When a pool robot is lowered into the water, air stays trapped under its lid and would keep it afloat. A small one-way valve in the lid lets that air out, then closes when the pump starts to draw.

The lid is 2.5 mm thick there. It has an 8 mm hole for the valve and two 2 mm air holes, centred 6.2 mm from the middle of the first. The air pocket is only about 20 mm deep, so it pushes with 0.2 kPa; the pump's suction pulls the other way with up to 3.5 kPa. The valve is pushed in by hand from above. It meets chlorinated water and sun, and 20,000 are made a year.

With only 0.2 kPa to open it, the valve can have no spring and almost no stiffness. An umbrella of silicone does both jobs in one piece, and silicone stays soft in sun and chlorine.

The umbrella is 16 mm across. The air holes end 7.2 mm from the middle, so 0.8 mm of edge is left to seal beyond them. From the stem to the rim, where it has to lift, it is 0.3 mm thick; only over the stem does it rise to 2 mm, to take the push of the thumb. The stem is exactly as long as the lid is thick, so the umbrella lies on the lid without preload; suction presses it shut. A thicker umbrella would be too stiff to let the air out: at 1.8 mm near the stem and 0.7 mm at the rim, in silicone of 2 MPa, even 0.2 kPa under the whole of it would lift the rim by only about 0.01 mm. At 0.3 mm, by the same sum, it lifts by over 1 mm, and it still spans the 2 mm air holes under suction. Whether it opens at 0.2 kPa needs a test.

Below the lid a barb 9.4 mm across keeps it in the 8 mm hole. A 4 mm hollow up the stem lets the barb fold inward as it is pushed through, and also as it strips from the mould.

The model, in CadQuery:

```python
"""Vent valve. An umbrella that lets the air out as the robot sinks; z = 0 is the lid's top."""

import cadquery as cq

WALL = 2.5


def section(*points):
    """Half section (radius, z), to revolve about Z."""
    return cq.Workplane("XZ").polyline(points).close()


# thick only over the stem: from there to its rim the umbrella is thin enough for the trapped air to lift
valve = section((0, 2), (3, 1.8), (3.95, 0.3), (8, 0.3), (8, 0), (3.95, 0), (3.95, -WALL), (4.7, -WALL), (4.7, -WALL - 0.6),
                (3.4, -WALL - 2.5), (2, -WALL - 2.5), (2, 0), (0, 0)).revolve(360, (0, 0, 0), (0, 1, 0))

result = valve
```
